Needed: the housing round a drone's tilting motor unit, 100 a year.

Datum: the crossing of tilt axis (x, outboard) and rotor shaft (z, toward the propeller).
- Motor mount on top: 56.5 mm outside, skirt bore 52.5 mm from z 60.5 to 66.5, four radial M2 screws at z 63.2, 45° from x.
- Metal cradle inside, carrying the motor: 8 mm along x, 33 mm wide, up to z 66.5. The motor's plug beside it reaches x 14.4 at z 26.
- Plug and clamp screw are reached from 60° off x, anticlockwise from above, behind a flush cover of 37.5 x 57.5 mm centred on z 22, with two 2.2 mm tapping screws on its centre line at z -3 and 47.
- Fixed pylon, 80.5 x 32 mm in section square to x (z -34 to 46.5 at x -29, where its middle crosses the tilt axis), running 0.53 mm toward -y and 0.235 mm toward +z per mm outboard. Its end: flat at x -21 to 17 mm radius, then receding 0.44 mm per mm. Its 19.95 mm bearing barrel reaches x -13.
- A tip with a 15.2 mm spigot closes the bottom at z -57, centred on x -5.4.
- Stop pin, 4 x 12 mm, at z 14 along x, 3.1 mm into the pylon, pressed by 1 N m.

The cradle carries the thrust, so this housing is a fairing with one real load: the stop pin, at 1/0.014 = 71 N. A 1.2 mm skin in sintered PA12 is enough, thickened at the seam where a 7.6 mm boss holds the pin.

The body is a slender bulb, 57 mm at its widest and open at the bottom for the tip. A stub carries the pylon's section on and runs into the bulb with a 7 mm blend. The stub ends in a hollow cone that nests over the pylon's end with an axial gap of 0.8 mm, so it turns freely and the bent path keeps dirt out.

A 52.2 mm spigot centres the mount, with inserts for its four screws. The housing slides on from below, over the cradle, before the unit is pushed onto the shaft.

The side opening has a 1.5 mm ledge for the cover and two bosses for its tapping screws.

CAD program (CadQuery, mm):

```python
"""Right nacelle, in the wing's frame: its origin lies on the tilt axis, 168 mm inboard of the brief's datum."""

import math
import cadquery as cq

BED = 0.05
INSERT = {2: (3, 3), 2.5: (3.5, 4), 3: (4, 4)}  # heat-set inserts: their maker's hole (d + 1), which the knurl melts into; length
PILOT = 1.75
TAPPED = 6.5
GLUE_PLAY = 0.3  # on the diameter, where a piece is bonded into sintered nylon
ROTOR_X = 168
PYLON_X, SPAN = 139, (1, -0.53, 0.235)  # where the pylon's middle crosses the axis, and its run: 30 degrees of dihedral
AEROFOIL = [(0, 46.5), (10.6, 42), (15, 32), (16, 15), (15.5, 0), (13.6, -13), (10.8, -24), (6.6, -31.6), (0, -34)]  # half thickness, chord
CONE_X, CONE_R, CONE_SLOPE, TILT_GAP = 147, 17, 0.44, 0.8  # the seam on which the nacelle turns
BARREL_SEAT = 20
STOP_R = 14
STOP_D = 4
STOP_L = 12
STOP_REACH = 3.1
NACELLE = [(-57, 9.2, -5.4), (-45, 13, -4.8), (-30, 17.2, -3.7), (-12, 21.9, -2.3), (8, 25.9, -1),
           (28, 28.1, -0.2), (45, 28.6, 0), (60.5, 28.3, 0)]  # height, radius, shift
NACELLE_WALL = 1.2
NACELLE_BLEND = 7
DOOR_ANGLE, DOOR_Z, DOOR_W, DOOR_H, DOOR_R = 60, 22, 38, 58, 8  # the cover over plug and clamp screw, on the nacelle's far side
DOOR_LEDGE = 1.5
DOOR_SEATS = [(-3, 23, 14), (47, 28.6, 0)]
MOUNT_Z = 69
MOUNT_D = 56.5
MOUNT_BORE = 52.5
MOUNT_T = 2.5
MOUNT_SCREW_Z = 63.2


def polar(r, degrees):
    return r * math.cos(math.radians(degrees)), r * math.sin(math.radians(degrees))


def door_screw(z, reach, lean):
    along, out = polar(1, 90 + lean)
    return cq.Plane(DOOR.toWorldCoords((0, z - DOOR_Z, reach)), DOOR.xDir, DOOR.yDir * along + DOOR.zDir * out)


def mount_screw(angle):
    x, y = polar(MOUNT_D / 2, angle)
    return cq.Plane((ROTOR_X + x, y, MOUNT_SCREW_Z), (0, 0, 1), (*polar(1, angle), 0))


ALONG_X = cq.Plane.named("YZ")  # the tilt axis in the wing's frame
DOOR = cq.Plane((ROTOR_X, 0, DOOR_Z), (*polar(1, DOOR_ANGLE + 90), 0), (*polar(1, DOOR_ANGLE), 0))  # in the wing's frame
DOOR_SCREWS = [door_screw(*seat) for seat in DOOR_SEATS]
MOUNT_SCREWS = [mount_screw(a) for a in (45, 135, 225, 315)]


def boss(planes, d, z0, z1):
    """A cylinder from z0 to z1 along each plane's normal."""
    return cq.Workplane().newObject([
        cq.Workplane(p).transformed(rotate=(0, 0, 37), offset=(0, 0, z0)).circle(d / 2).extrude(z1 - z0).val()
        for p in planes
    ])


def hollow(outer, inner):
    """The wall between two bodies that are open at the same two heights."""
    rims = [
        cq.Face.makeFromWires(outer.faces(end).val().outerWire(), [inner.faces(end).val().outerWire()])
        for end in ("<Z", ">Z")
    ]
    sides = outer.faces("not |Z").vals() + inner.faces("not |Z").vals()
    return cq.Workplane(obj=cq.Solid.makeSolid(cq.Shell.makeShell(sides + rims)).fix())


def aerofoil(wall=0.0):
    """Points round the pylon's section, from its trailing edge, so far under the skin."""
    ring = AEROFOIL[::-1] + [(-u, v) for u, v in AEROFOIL[1:-1]]
    normals = [cq.Vector(b[1] - a[1], a[0] - b[0], 0).normalized() for a, _, b in neighbours(ring)]
    return [(u - 1.13 * wall * n.x, v - wall * n.y) for (u, v), n in zip(ring, normals)]


def section(p):
    """The far and the near curve through an aerofoil's points; all are spaced alike, so that they loft without twist."""
    steps = [math.dist(a, b) for a, b in zip(AEROFOIL[::-1], AEROFOIL[-2::-1])]
    marks, n = [sum(steps[:k]) for k in range(len(steps) + 1)], len(steps)
    trail, lead = (p[1] - p[-1]) * (0.53 / steps[0]), (p[n + 1] - p[n - 1]) * (0.54 / steps[-1])
    return cq.Wire.assembleEdges([
        cq.Edge.makeSpline(p[:n + 1], tangents=[trail, lead], parameters=marks, scale=False),
        cq.Edge.makeSpline(p[n:] + p[:1], tangents=[lead, trail], parameters=[marks[-1] - m for m in marks[::-1]], scale=False),
    ])


def on_span(x, u, v):
    return cq.Vector(PYLON_X, u, v) + cq.Vector(*SPAN) * (x - PYLON_X)


def inboard(shift):
    """All that lies inboard of the tilt seam, shifted along the axis."""
    x = CONE_X + shift
    return (
        cq.Workplane("XY")
        .polyline([(60, 0), (60, 90), (x - CONE_SLOPE * (90 - CONE_R), 90), (x, CONE_R), (x, 0)])
        .close()
        .revolve(360, (0, 0, 0), (1, 0, 0))
    )


def neighbours(ring):
    return zip(ring[-1:] + ring, ring, ring[1:] + ring[:1])


def bulb(wall):
    rings = [cq.Wire.makeCircle(r - wall, cq.Vector(ROTOR_X + dx, 0, z), cq.Vector(0, 0, 1)) for z, r, dx in NACELLE]
    return cq.Workplane(obj=cq.Solid.makeLoft(rings))


def doorway(grow):
    """The prism of the nacelle's cover, grown all round."""
    outline = cq.Sketch().rect(DOOR_W + 2 * grow, DOOR_H + 2 * grow).vertices().fillet(DOOR_R + grow)
    return cq.Workplane(DOOR).placeSketch(outline).extrude(MOUNT_D)


def nacelle_body(wall):
    """The pod and the stub that carries on the pylon's section, in the wing's frame."""
    stub = [(126, 0, 1), (134, 0, 1), (142, 0, 1), (150, 1.6, 0.98), (158, 6.5, 0.9),
            (166, 12.5, 0.72)]  # x, back toward the pod's middle, thickness
    sections = [section([on_span(x, u * k + back, v - 0.45 * back) for u, v in aerofoil(wall)]) for x, back, k in stub]
    return bulb(wall).union(cq.Workplane(obj=cq.Solid.makeLoft(sections)))


def is_blend(edge):
    """Whether an edge lies where the stub meets the pod."""
    box = edge.BoundingBox()
    return 135 < box.xmin and box.xmax < 166 and box.zlen > 2


def make_right_nacelle():
    rotor, top = cq.Plane((ROTOR_X, 0, 0), (1, 0, 0), (0, 0, 1)), NACELLE[-1][0]
    stop = cq.Plane.named("YZ", (0, 0, STOP_R))

    outer = nacelle_body(0).edges().filter(is_blend).fillet(NACELLE_BLEND).cut(inboard(TILT_GAP))
    thick = cq.Workplane("YZ").workplane(offset=CONE_X + TILT_GAP - 6).circle(STOP_R + 6).extrude(10)  # the wall that carries the stop pin
    inner = nacelle_body(NACELLE_WALL).cut(inboard(TILT_GAP + 1.4)).cut(thick)

    insert_d, insert_l = INSERT[2]
    insert_top = (MOUNT_D - MOUNT_BORE + 0.3) / 2
    nacelle = (
        hollow(outer, inner)
        .union(boss([rotor], MOUNT_D - 0.5, top - 1.5, top))
        .union(boss([rotor], MOUNT_BORE - 0.3, top - 1, MOUNT_Z - MOUNT_T - 0.2))  # spigot in the motor mount
        .cut(boss([rotor], MOUNT_BORE - 3, top - 3, MOUNT_Z))
        .union(boss(MOUNT_SCREWS, insert_d + 3, -insert_top - insert_l - 0.8, -insert_top - 0.6))
        .cut(boss(MOUNT_SCREWS, insert_d, -insert_top - insert_l - 1, -insert_top + 0.4))
        .union(boss([stop], STOP_D + 3.6, CONE_X + TILT_GAP + 0.5, CONE_X - STOP_REACH + STOP_L + 1.2))
        .cut(boss([stop], STOP_D + GLUE_PLAY, CONE_X, CONE_X - STOP_REACH + STOP_L))
        .cut(boss([ALONG_X], BARREL_SEAT + 1.2, CONE_X - 2, CONE_X + 10))
    )

    ledge = bulb(NACELLE_WALL / 2).intersect(doorway(DOOR_LEDGE)).cut(bulb(2 * NACELLE_WALL - 0.1))  # the ledge under the cover
    nacelle = (
        nacelle.union(ledge)
        .cut(doorway(-DOOR_LEDGE))
        .union(boss(DOOR_SCREWS, 5.6, -TAPPED - 0.5, -NACELLE_WALL / 2))
    )
    for plane, way in zip(DOOR_SCREWS, (-1, 1)):
        nacelle = nacelle.union(
            cq.Workplane(plane)
            .transformed(offset=(0, way * 3, -4.5))
            .box(4, 6, 4.5 - NACELLE_WALL / 2, centered=(True, True, False))
        )
    return (
        nacelle.cut(doorway(0).cut(bulb(NACELLE_WALL + BED)))
        .cut(boss(DOOR_SCREWS, PILOT, -TAPPED - 1, 0))
    )


result = make_right_nacelle()
```
